A heavy welding cable must not pull on its terminal, so this part holds the cable just beside it on a robot's tool. Datum is the axis of the Ø20 electrode holder, which runs along x; z is up. The tool bracket offers a side face at y −17 with M5 threads at x 14 and 44, z 18. The cable leaves the holder's rear along +y, its axis at x −31.5, z 0, and is to be held at y 85 by a strap with M4 screws at z ±23. The strap needs a flat seat, 58 × 20 mm, at x −17.75. The holder and the cable's Ø18 lug, which ends at y 49, are live: keep 4 mm away. The cable tugs with up to 50 N any way. Spatter; 1,000 a year.

The two mounting faces stand square to each other, so one bend joins them: a laser-cut blank of 4 mm S235, folded once with a 4 mm inner radius, tapped and painted.

The foot lies on the bracket's side, with two Ø5.5 holes 30 mm apart. The leg crosses above the holder and then drops to the cable's height. Its lower edge stays 18 mm above the axis, so 8 mm remain to the holder, and its face stands 4.75 mm ahead of the lug.

A 50 N tug along x at the strap bends the knee with 50 × 0.106 = 5.3 N m. Over a knee 28 mm wide and 4 mm thick that is about 71 MPa. The foot's slanting neck, about 18 mm wide, sees roughly 110 MPa, still well below the 235 MPa yield.

The leg widens to 58 mm at its end to seat the strap. There the 4 mm sheet gives the M4 screws one diameter of thread, so no nuts are needed beside the cable.

The model, in FreeCAD:

```python
"""Lead stay.

The stay's x runs up from the holder's axis (z in the brief), its y along the holder from the strap's seat (the brief's x, from -17.75),
and its z along the cable from the foot's outer face (the brief's y, from -21).
"""

import math
import FreeCAD as App
import Part
from FreeCAD import Vector

CLEARANCE = {3: 3.4, 4: 4.5, 5: 5.5, 6: 6.6, 8: 9, 10: 11, 12: 13.5, 16: 18}  # ISO 273 medium

# A steel strap on two screws.
LEAD_CLAMP_BORE, LEAD_CLAMP_SPAN, LEAD_CLAMP_BOLTS, LEAD_CLAMP_BOLT = 28, 58, [(0, 23), (0, -23)], 4
CLAMP_WIDTH = 20
CLAMP_PINCH = 0.5
ROD_DROP = 112
HOLDER_REAR = -36
LUG_PALM = (25, 4.5)
LUG_BARREL = (18, 13.5, 26)
STAY_X = HOLDER_REAR - LUG_PALM[1] + LUG_BARREL[0] / 2 + (LEAD_CLAMP_BORE - CLAMP_PINCH) / 2
STAY_SHEET, STAY_REACH, STAY_KNEE, STAY_FOOT = 4, 106, (18, 46), (4, 25, 70)  # edges of the knee and the foot, up from the holder's axis; the foot's length
BRACKET_STAY_TAPS = [(14, -94), (44, -94)]
STAY_TAPS = [(-y, STAY_REACH + x) for x, y in LEAD_CLAMP_BOLTS]


def outline(points):
    """A closed face through points; a third number rounds that corner."""
    corners = []
    for i, point in enumerate(points):
        p = Vector(point[0], point[1], 0)
        if len(point) == 2:
            corners.append([p])
            continue
        radius = point[2]
        before, after = points[i - 1], points[(i + 1) % len(points)]
        a = (Vector(before[0], before[1], 0) - p).normalize()
        b = (Vector(after[0], after[1], 0) - p).normalize()
        half = a.getAngle(b) / 2
        reach = radius / math.tan(half)
        middle = (a + b).normalize() * (radius / math.sin(half) - radius)
        corners.append([p + a * reach, p + middle, p + b * reach])
    edges = []
    for i, corner in enumerate(corners):
        edges.append(Part.LineSegment(corners[i - 1][-1], corner[0]).toShape())
        if len(corner) == 3:
            edges.append(Part.Arc(*corner).toShape())
    return Part.Face(Part.Wire(edges))


def make_angle(t, knees, foot, leg):
    """Sheet with one square bend along x. The foot lies on z = 0 toward +y, the leg stands on y = 0; each begins two thicknesses from the corner."""
    pieces = [foot.extrude(Vector(0, 0, t))]
    c = 2 * t
    s = math.sqrt(0.5)
    for x, width in knees:  # middle and width of each stretch of the bend
        x0 = x - width / 2
        bend = Part.Wire([
            Part.Arc(Vector(x0, c, 0), Vector(x0, c - c * s, c - c * s), Vector(x0, 0, c)).toShape(),
            Part.LineSegment(Vector(x0, 0, c), Vector(x0, t, c)).toShape(),
            Part.Arc(Vector(x0, t, c), Vector(x0, c - t * s, c - t * s), Vector(x0, c, t)).toShape(),
            Part.LineSegment(Vector(x0, c, t), Vector(x0, c, 0)).toShape(),
        ])
        pieces.append(Part.Face(bend).extrude(Vector(width, 0, 0)))
    upright = leg.rotated(Vector(0, 0, 0), Vector(1, 0, 0), 90)
    pieces.append(upright.extrude(Vector(0, t, 0)))
    return pieces[0].multiFuse(pieces[1:]).removeSplitter()


def lead_stay():
    start, (low, high), (sole, top, length), half, land = 2 * STAY_SHEET, STAY_KNEE, STAY_FOOT, LEAD_CLAMP_SPAN / 2, CLAMP_WIDTH / 2
    bolts = [(z + ROD_DROP, x - STAY_X) for x, z in BRACKET_STAY_TAPS]
    foot = outline([(low, 16, 4), (low, start), (high, start), (high, 18, 5), (top, 34, 10), (top, length, 5), (sole, length, 5), (sole, 28, 8)])
    leg = outline([(low, 60, 16), (low, start), (high, start), (high, 70, 30), (half, STAY_REACH + land, 4), (-half, STAY_REACH + land, 4), (-half, STAY_REACH - land, 8)])
    stay = make_angle(STAY_SHEET, [((low + high) / 2, high - low)], foot, leg)
    for x, y in bolts:
        stay = stay.cut(Part.makeCylinder(CLEARANCE[5] / 2, STAY_SHEET + 2, Vector(x, y, -1)))
    for x, z in STAY_TAPS:
        stay = stay.cut(Part.makeCylinder(LEAD_CLAMP_BOLT / 2, STAY_SHEET + 2, Vector(x, -1, z), Vector(0, 1, 0)))
    return stay


result = lead_stay()
Part.show(result)
```
